In a 200 A drop-out fuse, this part takes the current from the cap of the swinging fuse holder and keeps the holder shut. Heights are from the axis of the M10 bolt that holds it; depths are from its mounting face, toward the insulator's middle.

- Mounting face: a steel tongue that ends 18 mm above the bolt, with 5.4 mm holes 12 mm above and below the bolt.
- A terminal bar presses on the other side, up to 18 mm above the bolt. It has pegs 4.8 across and 1 high at the same two places.
- Cap, closed: nose 22 across, edge rounded to 7, centred 112.9 up, tip 25.9 deep. It swings in from above, toward the bolt.
- A coil spring, 21.4 inside, pushes the part onto the cap with 116 N at 9.5 N/mm.
- A hook-stick pull must free the cap; vibration must not.
- Outdoors.

The part has to conduct and flex, so I choose age-hardened CuCr1Zr strip, 32 x 1.9: 3.3 A/mm² at 200 A. It is pierced and bent on a press, then silvered.

From 21 mm above the bolt the leaf slopes 22° inward to a flat over the cap. A dimple there, 3.5 deep with a 45° wall, takes the nose. The cap bears on the wall and stays off the floor, so it is centred and latched at once, and a firm pull rides it out. The dimple's back centres the spring. The tip flares away by 28° to let the cap run under.

With the holder gone, the spring pushes the leaf down until the leaf's own 7.7 N/mm balances it: 116 / 17.2 = 6.7 mm. That bends it to about 52 x 95 / 19.3 = 256 MPa, which the hardened strip stands. Two half-sheared pegs, 5 across, enter the tongue's holes, and their pits take the terminal's pegs.

The part in CadQuery (millimetres):

```python
"""Upper contact.

The origin is on the bolt's axis, halfway through the strip. Heights run along +Z; the mounting face is at x = -0.95, and depths run toward -X.
INSERT_X, BOLT_Z, PIVOT and NOSE are measured from the insulator's middle instead.
"""

from math import cos, radians, sin, sqrt, tan
import cadquery as cq

STRIP_CORNER = 3
BOLT_HOLE, BOLT_Z = 11, 74  # ISO 273 clearance for M10
PEG_PITCH, PEG_H = 24, 1  # half-sheared pegs astride the upper main bolt
TONGUE_PEG = 5
INSERT_X = 135
TONGUE_T = 8
PIVOT = (-185, 148)
LEAN = 1.5  # of the closed holder toward the insulator
TOGGLE = (37.5, 15)
LOWER_AT = 6
LOWER_L = 42
LUG_DROP = 31.5
UPPER_AT = 220
UPPER_L = 38
NECK_L = 15
BUTTON_T = 2.5
CAP_L = 19
CAP_DEPTH = 14.5
NOSE_D = 22
NOSE_L = 10.5
NOSE_R = 7
NECK_END = UPPER_AT + UPPER_L + NECK_L
CAP_AT = NECK_END + BUTTON_T - CAP_DEPTH
HINGE = cq.Location((PIVOT[0], 0, PIVOT[1]))
TRUNNION = HINGE * cq.Location((0, 0, 0), (0, 1, 0), LEAN)
HOLDER = TRUNNION * cq.Location((TOGGLE[0] - LOWER_AT - LOWER_L / 2, 0, TOGGLE[1] + LUG_DROP))
NOSE = cq.Vector((HOLDER * cq.Location((CAP_AT + CAP_L + NOSE_L - NOSE_D / 2, 0, 0))).toTuple()[0])  # the middle of a ball that would seat as the nose does
NOSE_BALL = NOSE_R + sqrt(2) * (NOSE_D / 2 - NOSE_R)


def run(start, *legs):
    """Corners of a path: each leg is a length and a heading."""
    points = [start]
    for length, heading in legs:
        points.append((points[-1][0] + length * cos(radians(heading)), points[-1][1] + length * sin(radians(heading))))
    return points


LEAF_T, LEAF_W, LEAF_BEND, LEAF_SLOPE, LEAF_FLAT, LEAF_TIP, LEAF_FLARE = 1.9, 32, 6, 22, 20, 16, 28
LAP = 18
DIMPLE_D, DIMPLE_BACK, DIMPLE_H = 13, 13.4, 3.5  # latches the cap, which bears all round on its wall and stays off its floor
LEAF_X = INSERT_X + TONGUE_T + LEAF_T / 2
DIMPLE = (NOSE.x + sqrt(2) * NOSE_BALL - DIMPLE_D / 2 - DIMPLE_H + LEAF_T / 2 - LEAF_X, NOSE.z - BOLT_Z)
LEAF_KNEE = DIMPLE[1] - LEAF_FLAT + DIMPLE[0] / tan(radians(LEAF_SLOPE))
LEAF_PATH = [(0, -LAP), (0, LEAF_KNEE), *run((DIMPLE[0], DIMPLE[1] - LEAF_FLAT), (2 * LEAF_FLAT, 90), (LEAF_TIP, 90 - LEAF_FLARE))]


def middle_line(path, radius):
    """Path in XZ with its knees rounded."""
    line = cq.Workplane("XZ").moveTo(*path[0])
    for corners in zip(path, path[1:], path[2:]):
        before, knee, after = [cq.Vector(x, z, 0) for x, z in corners]
        back = (before - knee).normalized()
        ahead = (after - knee).normalized()
        setback = radius * tan((back * -1).getAngle(ahead) / 2)
        start = knee + back * setback
        end = knee + ahead * setback
        line = line.lineTo(start.x, start.y).tangentArcPoint((end.x, end.y), relative=False)
    return line.lineTo(*path[-1]).wire()


def strip(path, thickness, width, radius):
    """Strip bent along a middle line in XZ."""
    return (
        cq.Workplane("XY", origin=(path[0][0], 0, path[0][1]))
        .rect(thickness, width)
        .sweep(middle_line(path, radius + thickness / 2), transition="transformed")
        .faces("<Z or >Z")
        .edges("not |Y")
        .fillet(STRIP_CORNER)
    )


def dimpled(sheet, x, z, thickness):
    """Embosses a dimple, whose back centres the contact spring."""
    back = cq.Solid.makeCone(
        DIMPLE_BACK / 2 + DIMPLE_H, DIMPLE_BACK / 2, DIMPLE_H, cq.Vector(x + thickness, 0, z), cq.Vector(1, 0, 0)
    )
    hollow = cq.Solid.makeCone(
        DIMPLE_D / 2 + DIMPLE_H, DIMPLE_D / 2, DIMPLE_H, cq.Vector(x, 0, z), cq.Vector(1, 0, 0)
    )
    return sheet.union(back).cut(hollow).faces("%CONE").edges().fillet(thickness / 2)


def pegs(x, d):
    """Two pegs that stand toward -X."""
    return cq.Workplane("YZ", origin=(x, 0, 0)).rarray(1, PEG_PITCH, 1, 2).circle(d / 2).extrude(-PEG_H)


def pegged(sheet, thickness, d):
    """Half-shears two pegs, from pits in the +X face."""
    return sheet.union(pegs(-thickness / 2, d)).cut(pegs(thickness / 2, d))


leaf = pegged(strip(LEAF_PATH, LEAF_T, LEAF_W, LEAF_BEND), LEAF_T, TONGUE_PEG)
leaf = leaf.cut(cq.Workplane("YZ").circle(BOLT_HOLE / 2).extrude(LEAF_T, both=True))

result = dimpled(leaf, DIMPLE[0] - LEAF_T / 2, DIMPLE[1], LEAF_T)
```
